We need the cross plate that ties a measuring robot's frame together, 400 a year. Datum: middle of its lower edge, x across, y up.

- Floor underneath: M5 at x ±40, ±115.
- Electronics tray at y 84: M5 at x ±80, ±155. It has a slot 132 × 11 through which your part rises.
- Deck plate at y 174: M5 at x ±20, ±55.
- On one face, two suspension brackets, 40 wide: M6 at x ±138, y 11, 40, 54, 68.
- On the same face, an end wall: M4 at x ±98, y 12 and 70.
- Shell flanks at x ±166: M4 at y 9.

A bump acts on a wheel's tread with 260 N up and 180 N sideways, 137 mm off that face, 104 outboard of the bracket and 138 below the datum. The battery behind leaves 11 mm of depth. Cables of up to 5 mm cross above the tray, within 40 mm of the middle. Indoor dust.

Floor, tray, deck and shell meet this plate's edges, so these must take threads as well as its faces. I make it 10 mm thick: an M5 in the edge keeps 2.5 mm of metal on each side, and the battery stays clear. The outline and windows are laser cut from 6061 plate; the threads are drilled and tapped in a jig, and the plate is anodised.

The outline is 331.6 wide up to the tray, then a post 130 wide rises through the slot to the deck.

A bump gives 260 × 0.137 = 36 N m at a bracket, about 620 N of pull over the 57 mm between its outer bolts; the side force adds some 310 N to each, and the twist up to 1.1 kN of shear. M6 threads right through the plate hold that easily.

Two windows of 64 × 52 below the tray save about 175 g, and end at x 72, short of the deep tray threads at 80. The upper window, 88 × 56, passes the cables. All have corners of 10 or 12 mm.

CAD program (build123d, mm):

```python
"""Bulkhead."""

from functools import cache
from build123d import *

PITCH = {2.5: 0.45, 3: 0.5, 4: 0.7, 5: 0.8, 6: 1, 8: 1, 10: 1, 12: 1}  # thread pitches, fine from M8 up
DAMPER_X = 138
BRACKET_BOLTS = (149, 178, 192, 206)
CLEARANCE, PLATE_T, SHEET_T, TRAY_Z, DECK_Z = 135, 3, 2, 222, 322
SHELL_HALF = 168
FLANK_SCREW_Z = 147
BULKHEAD_T = 10
BULKHEAD_HALF = SHELL_HALF - SHEET_T - 0.2
POST_HALF = 65
FLOOR_SCREW_X, TRAY_SCREW_X, POST_SCREW_X = (-115, -40, 40, 115), (-155, -80, 80, 155), (-55, -20, 20, 55)
END_SCREW_X = 98
END_SCREW_Z = (150, 208)
DECK_PLATE_T = 8
FLOOR_TOP = CLEARANCE + PLATE_T
DECK_PLATE_TOP = DECK_Z - SHEET_T
POST_TOP = DECK_PLATE_TOP - DECK_PLATE_T
X, Y, Z = Vector(1, 0, 0), Vector(0, 1, 0), Vector(0, 0, 1)
LOW, HIGH = (Align.CENTER, Align.CENTER, Align.MIN), (Align.CENTER, Align.CENTER, Align.MAX)
ADD = Mode.ADD
CUT = Mode.SUBTRACT


def facing(point, way, x=None):
    """A place at a point whose z points that way."""
    return Plane(Vector(point), x_dir=x or (Y if abs(Vector(way).X) > 0.9 else X if abs(Vector(way).X) < 0.1 else Z), z_dir=way).location


def rect(u0, u1, v0, v1, r=0):
    return [(u0, v0, r), (u1, v0, r), (u1, v1, r), (u0, v1, r)]


def outline(points):
    """A sketch from corners (u, v) or (u, v, radius)."""
    with BuildSketch() as sketch:
        Polygon(*[p[:2] for p in points], align=None)
        for p in points:
            if len(p) > 2 and p[2]:
                fillet(sketch.vertices().sort_by_distance((p[0], p[1], 0))[0], p[2])
    return sketch.sketch


def prism(shape, start, end, plane=Plane.XY, mode=ADD):
    """Extrudes corners or a sketch between two levels of a plane."""
    sketch = outline(shape) if isinstance(shape, list) else shape
    extrude(plane.offset(start) * sketch, amount=end - start, dir=plane.z_dir, mode=mode)


def disc(d, start, end, at=((0, 0),), mode=ADD):
    with Locations(*[(x, y, start) for x, y in at]):
        Cylinder(d / 2, end - start, align=LOW, mode=mode)


def drill(d, depth, places):
    with Locations(*places):
        Cylinder(d / 2, depth, align=HIGH, mode=CUT)


def tap(m, depth, places):
    """A blind thread, drilled three pitches deeper."""
    drill(m, depth, places)
    drill(m - PITCH[m], depth + 3 * PITCH[m], places)


@cache
def make_bulkhead():
    """x across, y up from the floor, z through the plate from its middle."""
    shelf, top, half = TRAY_Z - FLOOR_TOP, POST_TOP - FLOOR_TOP, BULKHEAD_T / 2
    with BuildPart() as part:
        prism([(-BULKHEAD_HALF, 0), (BULKHEAD_HALF, 0), (BULKHEAD_HALF, shelf), (POST_HALF, shelf), (POST_HALF, top), (-POST_HALF, top), (-POST_HALF, shelf), (-BULKHEAD_HALF, shelf)], -half, half)
        for window in (rect(-72, -8, 20, shelf - 12, 10), rect(8, 72, 20, shelf - 12, 10), rect(-44, 44, shelf + 12, top - 22, 12)):
            prism(window, -half, half, mode=CUT)
        disc(6, -half, half, [(side * DAMPER_X, z - FLOOR_TOP) for side in (-1, 1) for z in BRACKET_BOLTS], CUT)
        disc(4, -half, half, [(side * END_SCREW_X, z - FLOOR_TOP) for side in (-1, 1) for z in END_SCREW_Z], CUT)
        tap(5, 11, [facing((x, 0, 0), -Y) for x in FLOOR_SCREW_X] + [facing((x, shelf, 0), Y) for x in TRAY_SCREW_X] + [facing((x, top, 0), Y) for x in POST_SCREW_X])
        tap(4, 10, [facing((side * BULKHEAD_HALF, FLANK_SCREW_Z - FLOOR_TOP, 0), X * side) for side in (-1, 1)])
    return part.part


result = make_bulkhead()
```
